- Carries the feet of two lid cylinders, under the bed of a tilting press.
- Datum: the underside of the two bed beams, at the press's middle. The beams are 250 mm wide, centred 390 mm either side, and the bar is welded to their undersides.
- Cylinder brackets stand on top, centred 650 mm either side, each 110 mm crosswise by 100 mm, with four M12 screws at 80 × 70 mm.
- Each cylinder pushes with up to 56 kN, leaning from 7° forward to 30° rearward.
- An oil block bears on the rear face. Its two M10 threads are 30 mm apart, 54 mm below the datum. Two hose clamps with one M6 screw each sit at that height, 440 mm either side.
- Room between neighbouring cylinders and guides: 170 mm front to back. Room below the beams: 195 mm.
- Twelve a year.

The cylinders stand outside the beams, so each end of the bar is a cantilever: 650 − 515 = 135 mm from the beam's outer face to the cylinder. With 56 kN leaning 30°, bending both ways adds up to about 46 MPa at the corner of a solid section 100 mm wide and 120 mm high.

That is low, and a tube would carry it too. But each bracket needs four M12 threads 24 mm deep, and a tube's wall can't give them. Solid S355 bar takes every thread where it is wanted, with no inserts or welded pads, and at twelve a year it needs only sawing, drilling and tapping.

The bar is 1,410 mm long, so it ends flush with the brackets' outer edges. The oil block's two screws pass right through from the front in 11 mm holes. These lie 6 mm above mid-height, where vertical bending hardly stresses the steel.

CAD program (CadQuery, mm):

```python
"""Cross bar. Along z; x is rearward and y is up.

The origin is the bar's centre, 60 mm below the beams' underside.
BEAM_BOTTOM and DIVIDER_AT are heights above the press's tilt pivot.
"""

import cadquery as cq

SIDES = (-1, 1)
PITCH = {4: 0.7, 5: 0.8, 6: 1, 8: 1.25, 10: 1.5, 12: 1.75, 16: 2, 20: 2.5, 24: 3}
CORE = {4: 3.3, 5: 4.2, 6: 5, 8: 6.8, 10: 8.5, 12: 10.2, 16: 14, 20: 17.5, 24: 21}
CLEAR = {4: 4.5, 5: 5.5, 6: 6.6, 8: 9, 10: 11, 12: 13.5, 16: 17.5, 20: 22, 24: 25}
BEAM_BOTTOM = 140
CROSS_W = 100
CROSS_H = 120
CROSS_L = 1410
BOOK_Y = 650
BRACKET_SCREW_U = 35
BRACKET_SCREW_Y = 40
BRACKET_SCREWS = [(i * BRACKET_SCREW_U, j * BRACKET_SCREW_Y) for i in SIDES for j in SIDES]
DIVIDER_PITCH = 48
DIVIDER_AT, DIVIDER_SCREW_Y = 134, 15
HOSE_CLAMP_Y = 440
CROSS_MID, BOOK_LINES_AT = BEAM_BOTTOM - CROSS_H / 2, DIVIDER_AT - DIVIDER_PITCH


def tapped(points, d, depth):
    return points.cboreHole(CORE[d], d, depth, depth + 3 * PITCH[d])


CROSS_TAPS = [(side * BOOK_Y + y, u) for side in SIDES for u, y in BRACKET_SCREWS]

top = cq.Workplane("ZX", origin=(0, CROSS_H / 2, 0))
rear = cq.Workplane("YZ", origin=(CROSS_W / 2, BOOK_LINES_AT - CROSS_MID, 0))

cross = cq.Workplane("XY").box(CROSS_W, CROSS_H, CROSS_L)
cross = tapped(cross.copyWorkplane(top).pushPoints(CROSS_TAPS), 12, 24)
cross = tapped(cross.copyWorkplane(rear).pushPoints([(0, side * HOSE_CLAMP_Y) for side in SIDES]), 6, 14)
cross = (
    cross.copyWorkplane(rear)
    .pushPoints([(0, side * DIVIDER_SCREW_Y) for side in SIDES])
    .hole(CLEAR[10])
)

result = cross
```
